Under a survey drone's body, a stabilised camera mount rests on eight rubber dampers, and this part carries them. All positions are from its centre. Four 8 mm posts with M4 threads come down from the body at 96 mm in both directions. The dampers, 20 mm across with M4 threads, stand on top at 56 and 88 mm, and at 88 and 56 mm, in all four quarters. The mount hangs down through the middle: it is 80 mm across there, sways by 4 mm, and has two locking knobs just above that reach 48 mm from the axis and should stay in view from below. A firm landing presses the dampers down with 1 kN in all. One is needed per aircraft, 60 a year.

Each damper passes on 125 N. Measured along one side, the two dampers at each corner lie 40 and 8 mm inside the post. That makes 125 N x 48 mm = 6 N m in the middle of the side, where the part is narrowest: 43 mm. In 5 mm phenolic laminate the stress is 6,000 / (43 x 5² / 6) = 33 MPa. At 3 mm it would be 93 MPa before the screw holes raise it, which is too close to the laminate's strength. Near the screws I expect nearly 60 MPa at 5 mm, still to be tested.

The shape is flat, so it is routed from sheet: 210 mm square, with 9 mm corners centred on the posts. The 124 mm opening leaves 22 mm round the mount, enough for its sway, and 14 mm beyond the knobs. Twelve 4.5 mm holes take the M4 screws of posts and dampers from below.

The model, in FreeCAD:

```python
"""Isolator ring."""

import FreeCAD as App
import Part
from FreeCAD import Vector

CLEAR = {2.5: 2.9, 3: 3.4, 4: 4.5, 5: 5.5, 6.35: 6.8}


def corners(x, y):
    return [(x, y), (-x, y), (-x, -y), (x, -y)]


ISOLATOR_W = 210
ISOLATOR_OPENING = 124
ISOLATOR_T = 5  # carries the whole camera mount in a landing
ISOLATOR_POSTS = corners(96, 96)
DAMPERS = corners(56, 88) + corners(88, 56)


def round_holes(points, d):
    return [Part.makeCylinder(d / 2, ISOLATOR_T + 2, Vector(x, y, -1)) for x, y in points]


plate = Part.makeBox(
    ISOLATOR_W, ISOLATOR_W, ISOLATOR_T, Vector(-ISOLATOR_W / 2, -ISOLATOR_W / 2, 0)
)
plate = plate.makeFillet(9, [e for e in plate.Edges if e.BoundBox.ZLength > ISOLATOR_T / 2])
plate = plate.cut(
    round_holes([(0, 0)], ISOLATOR_OPENING)
    + round_holes(ISOLATOR_POSTS + DAMPERS, CLEAR[4])
)

result = plate
Part.show(result)
```
